Background: air enters a solvent bottle through a flat disc filter made of two shells. This is the upper shell, where the air comes in.

Requirements, with heights from the lower shell's rim:
- Lower shell: clear PP, rim 28.8 mm outside, mouth 26.0 mm across. From 0.35 mm down, its wall narrows to 25.4 mm
- Filter disc: 25 mm across, 0.2 mm thick, lying on a ledge 1.9 mm down. Its rim must be clamped so that no air slips past
- Keep at least 22 mm of the disc's diameter open
- Permanent, airtight joint between the shells, without adhesive
- The open side takes a vent line with a male Luer lock (ISO 80369-7)
- 20,000 a year plus replacements, so the part must be cheap

The lower shell is PP, so an ultrasonic weld needs PP here as well. Injection moulding in the clear medical grade keeps the part cheap.

A ring under the lid does two jobs. It reaches 1.75 mm down, which leaves 0.15 mm above the ledge, so the 0.2 mm disc is squeezed by 0.05 mm. Its 25.9 mm outside overlaps the lower shell's 25.4 mm wall by 0.25 mm a side, and that overlap melts. The ring's lower edge is chamfered 0.85 mm to give the melt room beside the disc, where it also embeds the disc's edge. The lid lands on the rim and ends the weld. Inside the ring 23 mm stays open.

The lid is 29.4 mm across and 1 mm thick at its edge. The hub on top has a 4.3 mm Luer mouth with a 6% taper running right through. Its two lugs are 7.8 mm across, and two slides draw out from under them.

The part in build123d (millimetres):

```python
"""Filter inlet. Lid with a female Luer lock; z = 0 is its underside, which lands on the dish's rim and ends the weld."""

from math import atan, degrees, radians, tan
from build123d import *

CUT = Mode.SUBTRACT
DRAFT = 1
FINE_DRAFT = 0.6
EDGE = 0.3
ROUND = 0.5
SHEAR = 0.25
MELT_TRAP = 0.85
LUER_MOUTH = 4.3
LUG_D = 7.8
LUG_W = 2.8
LUG_T = 0.8
LUER_ANGLE = degrees(atan(0.06 / 2))
DISH_H = 3.6
LID_D = 29.4
LID_T = 1
LID_CROWN = 0.2
FILTER_HUB_D = 6.7
FILTER_HUB_H = 8
DISC_T = 0.2
DISC_SQUEEZE = 0.05
DISC_SEAT = 25.4
DISC_OPEN = 23
LEDGE_Z = 1.7
RING_D, RING_H = DISC_SEAT + 2 * SHEAR, DISH_H - LEDGE_Z - DISC_T + DISC_SQUEEZE


def lean(length, angle=DRAFT):
    return abs(length) * tan(radians(angle))


def cone(d0, z0, d1, z1, mode=Mode.ADD):
    """A round feature on the axis, d0 across at z0 and d1 across at z1."""
    with BuildSketch(Plane.XZ) as section:
        Polygon((0, z0), (d0 / 2, z0), (d1 / 2, z1), (0, z1), align=None)
    revolve(section.sketch, Axis.Z, mode=mode)


def barrel(d, z0, z1, draft=0, mode=Mode.ADD):
    """A boss or bore that is d across at z0 and narrows toward z1 by its draft."""
    cone(d, z0, d - 2 * lean(z1 - z0, draft), z1, mode)


def circles(part, z):
    """The circular edges at height z, from the axis outward."""
    return part.edges().filter_by(GeomType.CIRCLE).filter_by_position(Axis.Z, z - 0.01, z + 0.01).sort_by(SortBy.RADIUS)


def luer_hub(d, z0, z1, depth):
    """Female Luer lock, ISO 80369-7: hub, two lugs and the 6% socket."""
    barrel(d, z0, z1, FINE_DRAFT)
    with BuildSketch(Plane.XY.offset(z1)) as lugs:
        Circle(LUG_D / 2)
        Rectangle(2 * LUG_D, LUG_W, mode=Mode.INTERSECT)
    extrude(lugs.sketch, -LUG_T)
    barrel(LUER_MOUTH, z1, z1 - depth, LUER_ANGLE, CUT)


top = LID_T + FILTER_HUB_H
with BuildPart() as lid:
    barrel(LID_D, 0, LID_T)
    cone(LID_D, LID_T, FILTER_HUB_D, LID_T + LID_CROWN)
    barrel(RING_D, 0, -RING_H, FINE_DRAFT)  # clamps the disc, and the weld's melt embeds the disc's edge
    chamfer(circles(lid, -RING_H), MELT_TRAP)
    barrel(DISC_OPEN, -RING_H, 0, DRAFT, CUT)
    fillet(circles(lid, 0)[0], EDGE)
    luer_hub(FILTER_HUB_D, LID_T + LID_CROWN, top, top)
    fillet(circles(lid, LID_T + LID_CROWN)[-1], ROUND)

result = lid.part
```
